120 of these pieces, stacked 60 mm long, make the stator core of a ten-pole servo motor with twelve coils, each wound in place round its own tooth by a 2.4 mm needle. The core is shrunk into a 118 mm aluminium bore and must still grip at 100 °C; inside it turns a rotor 69.6 mm across. All radii are from the shaft axis. Each tooth carries about 0.82 mWb, alternating at 167 Hz in rated running and 250 Hz at top speed. Insulators locate on every tooth with an oblong peg 3.9 mm radially by 2.1 mm, 3 mm long, at radius 53.2 mm, and a 3 mm pin reaching in to radius 56.7 mm behind one tooth clocks the core in its bore. The yearly need is 2,400,000.

Alternating flux calls for thin silicon steel: M400-50A, 0.5 mm thick, phosphate coated so that the sheets are insulated from each other. A progressive die suits millions of pieces.

Teeth are 9.6 mm wide, which gives 0.82e-3 / (0.0096 x 0.06) = 1.42 T, below saturation. The yoke carries half of that flux and is about 5 mm thick behind the slots' middles. The bore of 70.6 mm leaves a 0.5 mm gap to the rotor. Slot mouths are 3 mm, enough for the needle.

The outside is 118.2 mm, 0.2 mm over the housing's bore; 80 K of warming takes about 0.11 mm of that. Four half-sheared pegs of 2.5 mm, in teeth at radius 45 mm, lock each sheet to the next. Each tooth has a 4 x 2.2 mm hole for its insulator, and one notch 3.2 mm wide takes the pin.

CAD program (FreeCAD, mm):

```python
"""Stator sheet. Twelve teeth on one ring, which are wound by a needle through the slots' mouths."""

from math import cos, radians, sin, tan
import FreeCAD as App
import Part
from FreeCAD import Vector

FRAME = 130
STATOR_D = 118
SHEET_T = 0.5
TEETH, FIRST_TOOTH, STATOR_BORE = 12, 15, 70.6
SHRINK = 0.2  # the housing goes on at 160 C; at 100 C the widest bore still has 0.06 of grip, which holds 400 N m
TOOTH_W, TIP_AT, YOKE_AT, SLOT_MOUTH, SLOT_R = 9.6, 36.8, 52.3, 3, 0.5
LOCK_D, LOCK_H, STATOR_LOCKS, STATOR_LOCK_R = 2.5, 0.25, 4, 45  # half-sheared pegs that interlock the sheets
KEY_PIN, SPRING_PIN, NOTCH_PLAY = (15, 80), (3, 10), 0.2  # across and station of the pin that clocks the core as the housing goes on
PEG = (4, 2.2, 3)
PEG_AT = 53.2


def polar(radius, angle):
    return radius * cos(radians(angle)), radius * sin(radians(angle))


def turned(point, angle):
    """A point (x, y, ...) turned about Z."""
    c, s = polar(1, angle)
    return (c * point[0] - s * point[1], s * point[0] + c * point[1], *point[2:])


def on_circle(pcd, angles):
    return [polar(pcd / 2, angle) for angle in angles]


def outline(points):
    """A face through points (x, y, radius), where each corner is round."""
    corners = [Vector(x, y, 0) for x, y, radius in points]
    rounds = []
    for i, corner in enumerate(corners):
        radius = points[i][2]
        back = (corners[i - 1] - corner).normalize()
        ahead = (corners[(i + 1) % len(corners)] - corner).normalize()
        half = back.getAngle(ahead) / 2
        reach = radius / tan(half)
        middle = corner + (back + ahead).normalize() * (radius / sin(half) - radius)
        rounds.append((corner + back * reach, middle, corner + ahead * reach))
    edges = []
    for (start, middle, end), following in zip(rounds, rounds[1:] + rounds[:1]):
        edges.append(Part.Arc(start, middle, end).toShape())
        edges.append(Part.LineSegment(end, following[0]).toShape())
    return Part.Face(Part.Wire(edges))


def slot_corners():
    """The punch of one slot, which lies along X; it runs out into the bore."""
    half = 180 / TEETH
    mouth_y = (TIP_AT * sin(radians(half)) - SLOT_MOUTH / 2) / cos(radians(half))
    flank = [(TIP_AT, mouth_y, SLOT_R), (TIP_AT, TOOTH_W / 2, SLOT_R), (YOKE_AT, TOOTH_W / 2, SLOT_R)]
    side = [(STATOR_BORE / 2 - 2, -SLOT_MOUTH / 2, SLOT_R)] + [turned(corner, -half) for corner in flank]
    return side + [(YOKE_AT / cos(radians(half)), 0, SLOT_R)] + [(x, -y, r) for x, y, r in reversed(side)]


def interlocks(places, height):
    """Half-sheared pegs, on a sheet whose lower face is z = 0."""
    return [Part.makeCylinder(LOCK_D / 2, height, Vector(x, y, 0)) for x, y in places]


STATOR_PEGS = on_circle(2 * STATOR_LOCK_R, range(0, 360, 360 // STATOR_LOCKS))


def notch_corners():
    """The key pin's notch, behind a tooth; it runs out through the rim."""
    half, floor = (SPRING_PIN[0] + NOTCH_PLAY) / 2, FRAME / 2 - SPRING_PIN[1] - 0.3
    return [turned((KEY_PIN[0] + x, y, SLOT_R), -FIRST_TOOTH) for x, y in ((-half, floor), (half, floor), (half, floor + 4.5), (-half, floor + 4.5))]


def peg_slot():
    """A face with round ends, which lies along X at PEG_AT."""
    r = PEG[1] / 2
    x1, x2 = PEG_AT - PEG[0] / 2 + r, PEG_AT + PEG[0] / 2 - r
    return Part.Face(Part.Wire([
        Part.LineSegment(Vector(x1, -r, 0), Vector(x2, -r, 0)).toShape(),
        Part.Arc(Vector(x2, -r, 0), Vector(x2 + r, 0, 0), Vector(x2, r, 0)).toShape(),
        Part.LineSegment(Vector(x2, r, 0), Vector(x1, r, 0)).toShape(),
        Part.Arc(Vector(x1, r, 0), Vector(x1 - r, 0, 0), Vector(x1, -r, 0)).toShape(),
    ]))


up = Vector(0, 0, SHEET_T)
slot = outline(slot_corners()).extrude(up)
notch = outline(notch_corners()).extrude(up)
peg_hole = peg_slot().extrude(up)

punches = [notch]
for i in range(TEETH):
    angle = i * 360 / TEETH
    punches.append(slot.rotated(Vector(0, 0, 0), Vector(0, 0, 1), angle + 180 / TEETH))
    punches.append(peg_hole.rotated(Vector(0, 0, 0), Vector(0, 0, 1), angle))

sheet = Part.makeCylinder((STATOR_D + SHRINK) / 2, SHEET_T)
sheet = sheet.cut(Part.makeCylinder(STATOR_BORE / 2, SHEET_T))
sheet = sheet.cut(punches)
sheet = sheet.fuse(interlocks(STATOR_PEGS, SHEET_T + LOCK_H)).removeSplitter()
sheet = sheet.cut(interlocks(STATOR_PEGS, LOCK_H)).removeSplitter()

result = sheet
Part.show(result)
```
